Clamped between two plates with 372 N, this disc stops the motor shaft of a robot joint; released, it spins freely between them at up to 1,800 rpm with 0.2 mm of play in all. It carries a bonded lining on each face, 44 to 52 across and 0.5 thick, and slides on a hub with an involute spline of 40 teeth, module 0.5, 21 over the tips and 4 long, which must pass up to 6.2 N m. Three fixed spacers come to within 26.5 of the axis, an electromagnet works close by, and production is 1,500 joints a year in dry surroundings.

An electromagnet opens this brake, and a steel disc could be drawn after the armature and drag. Aluminium is not attracted. It also keeps the disc at about 8 g, so it adds little to the rotor's inertia.

The disc is 52 across, the same as the linings, which backs them fully and clears the spacers by 0.5.

A thickness of 1.5 is enough for the spline. The torque gives 6.2/0.010 = 620 N at the pitch circle. Teeth 1 mm deep over 1.5 mm offer 1.5 mm² each, so even if only ten of the 40 carry, the pressure is 41 MPa.

The blank is laser-cut from 7075-T6 sheet and the spline is broached right through, which leaves nothing to turn. Tumbling takes off the burrs that would catch on the hub. The bore's teeth have their full thickness, and the sliding play is left to the hub.

The part in FreeCAD (millimetres):

```python
"""Brake disc."""

from math import acos, cos, degrees, pi, radians, sin, tan

import FreeCAD as App
import Part
from FreeCAD import Vector


def polar(radius, angle):
    return Vector(radius * cos(radians(angle)), radius * sin(radians(angle)), 0)


MODULE, PRESSURE_ANGLE = 0.5, 20
CORE_T = 1.5
LINING = (44, 52)
HUB_TEETH = 40


def flank(teeth, backlash, addendum, dedendum):
    """(radius, degrees off the tooth's middle) along an involute flank, from root to tip."""
    pitch = MODULE * teeth / 2
    base, root, tip = pitch * cos(radians(PRESSURE_ANGLE)), pitch - dedendum * MODULE, pitch + addendum * MODULE

    def involute(r):
        angle = acos(base / r)
        return tan(angle) - angle

    half = (pi * MODULE / 2 - backlash) / (2 * pitch) + involute(pitch)
    return [(r, degrees(half - involute(r))) for r in (root, (root + pitch) / 2, pitch, (pitch + tip) / 2, tip)]


def gear_face(teeth, backlash, addendum, dedendum):
    side = flank(teeth, backlash, addendum, dedendum)
    (root, foot), (tip, crest), step = side[0], side[-1], 360 / teeth

    rising, falling = Part.BSplineCurve(), Part.BSplineCurve()
    rising.interpolate([polar(r, -a) for r, a in side])
    falling.interpolate([polar(r, a) for r, a in reversed(side)])
    tooth = [
        rising.toShape(),
        Part.Arc(polar(tip, -crest), polar(tip, 0), polar(tip, crest)).toShape(),
        falling.toShape(),
        Part.Arc(polar(root, foot), polar(root, step / 2), polar(root, step - foot)).toShape(),
    ]
    edges = [edge.rotated(Vector(0, 0, 0), Vector(0, 0, 1), step * i) for i in range(teeth) for edge in tooth]
    return Part.Face(Part.Wire(edges))


def spline_bore_face():
    return gear_face(HUB_TEETH, 0, 1.25, 1)


disc = Part.makeCylinder(LINING[1] / 2, CORE_T)
disc = disc.cut(spline_bore_face().extrude(Vector(0, 0, CORE_T)))

result = disc
Part.show(result)
```
